On one side of a robot arm's shoulder, this stub carries the arm in a 25 x 37 x 7 bearing that is fixed in the turret. The arm's plastic drive pulley has a 25 mm bore, 15.6 mm long, whose outer face lies 1 mm from the bearing; behind the pulley the arm's cover has a 25.1 mm recess, 2 mm deep, that should be centred too. Belt and load press on the bearing with about 430 N, without shocks, and the stub turns with the arm through 120 degrees. The yearly need is ten.

The stub has to be round and keep its size under a steady 430 N, which a printed journal would not. I turn it from aluminium 6061 bar, 25 mm over its fitting faces and 25.2 mm long.

A collar 28.5 mm across and 1 mm thick fills the gap between pulley and bearing. It sets how far the stub is pressed in, and it touches only the bearing's inner ring. One side is the 7 mm journal. The other is 17.2 mm long: 15.6 in the pulley and 1.6 in the cover's recess, so pulley and cover share one axis.

The 19 mm bore takes away 58 % of the section but only a third of its bending stiffness. Stress is no issue: 430 N acts 4.5 mm outside the pulley, 1.9 N m on a section modulus of 1,020 mm³, about 2 MPa. Both ends are chamfered 0.5 mm for pressing.

The part in CadQuery (millimetres):

```python
"""Near axle."""

import cadquery as cq

LEAD_IN = 0.5
B6805 = (25, 37, 7)
NEAR_BEARING_Y = -51.6
AXLE_END_Y, AXLE_BORE, AXLE_MOUTH, AXLE_COLLAR = 33.4, 19, 1, (28.5, 1)


def revolved(profile):
    """A solid round z from (diameter, z) corners."""
    return (
        cq.Workplane("XZ")
        .polyline([(d / 2, z) for d, z in profile])
        .close()
        .revolve(360, (0, 0), (0, 1))
    )


NEAR_AXLE_L = B6805[2] - NEAR_BEARING_Y - AXLE_END_Y
length = NEAR_AXLE_L

d, (collar, thick), start = B6805[0], AXLE_COLLAR, B6805[2]
outside = [(d - 2 * LEAD_IN, 0), (d, LEAD_IN), (d, start), (collar, start), (collar, start + thick), (d, start + thick), (d, length - LEAD_IN), (d - 2 * LEAD_IN, length)]
inside = [(AXLE_BORE + 2 * AXLE_MOUTH, length), (AXLE_BORE, length - AXLE_MOUTH), (AXLE_BORE, AXLE_MOUTH), (AXLE_BORE + 2 * AXLE_MOUTH, 0)]

result = revolved(outside + inside)
```
